Four beams carry the rotors and legs of a small aircraft; 800 are needed a year. Measured outward from the aircraft's centre, the root is shut in a 6 mm gap between plates that end at 48 mm, with M3 screws at 40, 8 mm to either side. It bears on a 23.9 mm square centre block, whose 7.9 mm wide tongue reaches out to 25.5 and holds a screw that must stay when the beam is drawn out. At 210 sits a motor with four M3 screws on a 19 mm circle, and a 5.7 mm screw head that dips 1 mm below its face. At 232 a 9.5 mm tube leg, leaning out 2°, passes through; its fittings take M2.5 screws 8.6 to either side. The rotor lifts 36 N, and the foot, 244 below the beam's top, may take 98 N sideways.

The foot load governs, not the thrust. In a section 12 mm wide and 6 thick, thrust gives 36 × 144/72 = 72 MPa, but the foot gives 98 × 241/72 = 328 MPa when it is pushed along the beam. Pushed across, it twists the beam: 98 × 241/(0.246 × 12 × 6²) = 222 MPa of shear, as hard on the metal as 222 × √3 = 385 MPa of tension. 6061 would stay bent, so the arm is 7075-T6, which yields at about 503. It is milled and anodised.

The root widens to 24 mm to take its two screws and to bear on the block. An 8 mm slot, open at the inner end, passes the tongue with 0.05 mm a side. The beam can then be pulled straight out while the tongue's screw stays.

Round the motor the arm swells to 26 mm, which leaves metal beside a 9 mm hole for the dipping screw head. The leg's hole is 9.9 mm, so a leaning tube passes freely. Long fillets join the slim part to both ends.

The model, in build123d:

```python
"""Arm. Its forked root passes the stack screw, which stands in the block's tongue and also holds the circuit boards: with the arm's own two screws out, it draws straight out of the closed hub."""

import math
from build123d import *

ARM_T = 6
M25_CLEAR = 2.7
M3_CLEAR = 3.2


def polar(radius, angle):
    return radius * math.cos(math.radians(angle)), radius * math.sin(math.radians(angle))


MOTOR_U, LEG_U = 210, 232
ARM_W, ROOT_W, PAD_R = 12, 24, 13
ROOT_END, TAPER_END = 48, 66
KEY_LOBE = 4
ARM_SCREW_U, ARM_SCREW_V = 40, 8
STACK_PITCH = 30.5                      # the standard board pattern
MOTOR_PCD = 19                          # the standard face of a 31 mm motor: four M3
STACK_U = STACK_PITCH / math.sqrt(2)
MOTOR_HOLES = [polar(MOTOR_PCD / 2, 45 + 90 * k) for k in range(4)]
LEG_LEAN = 2
LEG_HOLE, LEG_HOLE_U = 9.9, LEG_U + ARM_T / 2 * math.tan(math.radians(LEG_LEAN))      # the leg's end bears in this hole, centred on the leaning leg at half the arm's thickness
EAR_V = 8.6
EAR_R = 2.8
UP = (0, 0, 1)


def outline(corners, plane=Plane.XY):
    """A flat shape through corners (x, y) or (x, y, radius)."""
    with BuildSketch() as sketch:
        Polygon(*[corner[:2] for corner in corners], align=None)
        for x, y, radius in (corner for corner in corners if len(corner) == 3):
            fillet(sketch.vertices().sort_by_distance((x, y, 0))[0], radius)
    return plane * sketch.sketch


def both_edges(half):
    return half + [(x, -y, *rest) for x, y, *rest in reversed(half)]


root, half = ROOT_W / 2, ARM_W / 2
edge = [(root, -root, 1), (ROOT_END, -root, 12), (TAPER_END, -half, 30), (MOTOR_U - 21, -half, 12), (MOTOR_U - 6, -PAD_R, 12),
        (MOTOR_U + 8, -PAD_R, 10), (LEG_U - 7, -9, 5), (LEG_U + 1.5, -EAR_V - EAR_R - 1.4, 2.6), (LEG_U + 7.6, -3, 7)]
with BuildPart() as arm:
    extrude(outline(both_edges(edge)), ARM_T, dir=UP)
    with BuildSketch():
        SlotCenterToCenter(2 * STACK_U, 2 * KEY_LOBE)
    extrude(amount=ARM_T, mode=Mode.SUBTRACT)
    fillet([e for e in arm.edges().filter_by(Axis.Z) if abs(e.center().X - root) < 0.01 and abs(e.center().Y) < KEY_LOBE + 0.01], 2)
    with BuildSketch():
        with Locations((ARM_SCREW_U, ARM_SCREW_V), (ARM_SCREW_U, -ARM_SCREW_V)):
            Circle(M3_CLEAR / 2)
        with Locations((MOTOR_U, 0)):
            Circle(4.5)
            with Locations(*MOTOR_HOLES):
                Circle(M3_CLEAR / 2)
        with Locations((LEG_HOLE_U, 0)):
            Circle(LEG_HOLE / 2)
        with Locations((LEG_U, EAR_V), (LEG_U, -EAR_V)):
            Circle(M25_CLEAR / 2)
    extrude(amount=ARM_T, mode=Mode.SUBTRACT)

result = arm.part
```
